This fitting ends a spray drone's fixed arm stub; the outer arm folds on it and the leg hangs from it. Datum: centre of the upright butt face, x outward, z up, mm. Stub: tube 28.6 square, wall 1.2, ending at x -29, with 4.5 holes top and bottom 9 and 23 inboard. The arm's tongue, radius 8, 18.5 high over its bushes, turns 130° on an upright 8 pin with a 12 upper collar at (0, 18); folded, its stop nose reaches in to y 9.8. An M6 bolt swings in at y -28, z -6.3; its nut has a 9 x 1.5 pilot, and an M5 ball plunger meets it at y -20. Leg at x -14.5: M6, pilot 12 x 1.5, dowel 3 at x -23. Cables: a 15.6 rubber tube at z 3. Thrust is 75 N at x 250. Outdoors, wet; 1,600 a year.

Five neighbours meet here at close positions, so it is milled from 6061-T6 bar and anodised.

A hollow 25.8 mm spigot, 32 mm long, enters the stub. The gap takes epoxy, and M4 threads in its thick walls take screws from above and below without crossing the cables.

The fork is 18.8 mm high, 0.3 more than the tongue with its bushes. The upper ear is bored 12 mm, so the pin's collar slides through and clamps the bushes instead of bending the ears. The fork's floor lies 8.2 mm from the pin, where the stop nose lands.

Thrust pulls the lower edge open. With the bolt 20.6 mm below the top edge, 75 x 250 / 20.6 = 910 N at most. A lug 12.5 mm thick and 16 high takes that. Its 6.6 mm slot lets the bolt swing in, and a 9.2 mm seat holds the nut's pilot. The 15 mm cable bore grips the rubber tube.

CAD program (FreeCAD, mm):

```python
"""Corner block."""

import math
import FreeCAD as App
import Part
from FreeCAD import Vector

TUBE = 28.575
SPIGOT, SPIGOT_R, SPIGOT_L = 25.8, 2, 32  # goes into a square tube; the gap takes the tube's tolerance and is filled with epoxy
SPIGOT_WAY = (22.8, 16, 6.5)  # the cable way; screws from both sides end in its thick walls
SPIGOT_BOLTS = (9, 23)  # from the tube's end
M6_CLEAR = 6.6
LEAD_IN = 0.5
LEG_AT = 235.5
FOLD_AT = 250
FOLD_SIDE = 18
BLOCK_L, BLOCK_BORE, BLOCK_BORE_Z = 29, 15, 3
KNUCKLE_R, EAR_BLEND, CUTTER_R = 8, 22, 3
BUSH_T = 1
TONGUE_T, FORK_GAP, FORK_DEEP, FORK_L = 16.5, 18.8, 8.2, 14.5
BUSH_Z = TONGUE_T / 2 + BUSH_T  # the lower flange lies on the fork's floor, the pin's collar on the upper one
PIN_D = 8
PIN_COLLAR = 12
LUG_T = 12.5
LUG_H = 16
LUG_TIP = 34.5
LOCK_Y, LOCK_Z = -28, (LUG_H - TUBE) / 2  # low down, on the side that the thrust pulls open
LOCK_SEAT = 9.2
LOCK_SEAT_H = 2
DETENT_AT = 8
DETENT_D = 5
PILOT_D = 12
PILOT_SEAT = 1.7
DOWEL_AT = 8.5
DOWEL_OUT = 3.5
DOWEL_SEAT = 3.1


def polar(r, degrees):
    return Vector(r * math.cos(math.radians(degrees)), r * math.sin(math.radians(degrees)), 0)


def upright(shape):
    """The edges of a prism that run along Z."""
    return [e for e in shape.Edges if e.BoundBox.ZLength > 1]


def rounded_bar(width, depth, radius, length):
    """A bar along +z, centred on the axis, with rounded corners."""
    bar = Part.makeBox(width, depth, length, Vector(-width / 2, -depth / 2, 0))
    return bar.makeFillet(radius, upright(bar))


def spigot(plane):
    """A hollow square spigot that stands on the plane, with lead-ins at its end for the tube and for the leads."""
    way_w, way_h, way_r = SPIGOT_WAY
    plug = rounded_bar(SPIGOT, SPIGOT, SPIGOT_R, SPIGOT_L).cut(rounded_bar(way_w, way_h, way_r, SPIGOT_L))
    plug = plug.makeChamfer(LEAD_IN, [e for e in plug.Edges if e.CenterOfMass.z > SPIGOT_L - 0.001])
    for s in SPIGOT_BOLTS:  # tapped M4
        plug = plug.cut(Part.makeCylinder(2, SPIGOT, Vector(0, -SPIGOT / 2, s), Vector(0, 1, 0)))
    return plug.transformed(plane.toMatrix())


def drilled(d, depth):
    """What a drill takes out along +z, with its point."""
    return Part.makeCylinder(d / 2, depth).fuse(Part.makeCone(d / 2, 0, 0.3 * d, Vector(0, 0, depth)))


def block_ears():
    """The ears of the corner block from above; the butt face lies on x = 0."""
    knuckle = Vector(0, FOLD_SIDE, 0)
    blend = Vector(-EAR_BLEND, TUBE / 2 - CUTTER_R, 0)
    way = math.degrees(math.atan2(blend.y - knuckle.y, blend.x - knuckle.x))
    touch = way - math.degrees(math.acos((KNUCKLE_R - CUTTER_R) / knuckle.distanceToPoint(blend)))
    cove = Vector(CUTTER_R, FOLD_SIDE - math.sqrt((KNUCKLE_R + CUTTER_R) ** 2 - CUTTER_R ** 2), 0)  # fillet between butt face and ears
    lean = math.degrees(math.acos(CUTTER_R / (KNUCKLE_R + CUTTER_R)))

    foot = Vector(0, cove.y, 0)
    neck = knuckle + polar(KNUCKLE_R, -lean)
    back = knuckle + polar(KNUCKLE_R, touch)
    end = blend + polar(CUTTER_R, touch)
    return Part.Face(Part.Wire([
        Part.Arc(foot, cove + polar(CUTTER_R, 180 - lean / 2), neck).toShape(),
        Part.Arc(neck, knuckle + polar(KNUCKLE_R, 0), back).toShape(),
        Part.LineSegment(back, end).toShape(),
        Part.LineSegment(end, foot).toShape(),
    ]))


def block_lug():
    """The lock lug, with the part of the block that it grows from."""
    points = [(0, 0), (-BLOCK_L, 0), (-BLOCK_L, -TUBE / 2), (-LUG_T, -TUBE / 2), (-LUG_T, -LUG_TIP), (0, -LUG_TIP), (0, 0)]
    plan = Part.Face(Part.makePolygon([Vector(x, y, LOCK_Z - LUG_H / 2) for x, y in points]))
    lug = plan.extrude(Vector(0, 0, LUG_H))
    corner = Vector(-LUG_T, -TUBE / 2, LOCK_Z)
    lug = lug.makeFillet(CUTTER_R, [e for e in upright(lug) if e.CenterOfMass.distanceToPoint(corner) < 0.01])
    return lug.makeFillet(1, [e for e in upright(lug) if e.CenterOfMass.y < -LUG_TIP + 0.01])


def lug_slot(height, beyond):
    """From a lug's tip to beyond the lock's axis."""
    return Part.makeBox(4 * LUG_T, LUG_TIP, height, Vector(-2 * LUG_T, LOCK_Y + beyond - LUG_TIP, LOCK_Z - height / 2))


block = Part.makeBox(BLOCK_L, TUBE, TUBE, Vector(-BLOCK_L, -TUBE / 2, -TUBE / 2))
ears = block_ears().extrude(Vector(0, 0, TUBE)).translated(Vector(0, 0, -TUBE / 2))
spigot_plane = App.Placement(Vector(-BLOCK_L, 0, 0), App.Rotation(Vector(0, 1, 0), Vector(0, 0, -1), Vector(-1, 0, 0)))
block = block.fuse(ears).fuse(block_lug()).fuse(spigot(spigot_plane)).removeSplitter()

fork = rounded_bar(2 * FORK_L, FORK_GAP, CUTTER_R, TUBE).rotated(Vector(0, 0, 0), Vector(1, 0, 0), -90)
block = block.cut(fork.translated(Vector(0, FOLD_SIDE - FORK_DEEP, FORK_GAP / 2 - BUSH_Z)))  # the fork

cable_way = drilled(BLOCK_BORE, BLOCK_L + 1).rotated(Vector(0, 0, 0), Vector(0, 1, 0), -90)
block = block.cut(cable_way.translated(Vector(0, 0, BLOCK_BORE_Z)))  # the cable way

block = block.cut(Part.makeCylinder(PIN_D / 2, TUBE, Vector(0, FOLD_SIDE, -TUBE / 2)))
block = block.cut(Part.makeCylinder(PIN_COLLAR / 2, TUBE / 2, Vector(0, FOLD_SIDE, 0)))

leg = Vector(LEG_AT - FOLD_AT, 0, -TUBE / 2)  # the leg's seat, tapped M6
block = block.cut(Part.makeCylinder(3, TUBE / 2, leg))
block = block.cut(Part.makeCylinder(PILOT_D / 2, PILOT_SEAT, leg))
block = block.cut(Part.makeCylinder(DOWEL_SEAT / 2, DOWEL_OUT + 1, leg - Vector(DOWEL_AT, 0, 0)))

block = block.cut(lug_slot(M6_CLEAR, M6_CLEAR / 2))
lock = Vector(-LUG_T, LOCK_Y, LOCK_Z)
block = block.cut(drilled(LOCK_SEAT, LOCK_SEAT_H).rotated(Vector(0, 0, 0), Vector(0, 1, 0), 90).translated(lock))
block = block.cut(Part.makeCylinder(DETENT_D / 2, LUG_T, lock + Vector(0, DETENT_AT, 0), Vector(1, 0, 0)))  # tapped M5

result = block.removeSplitter()
Part.show(result)
```
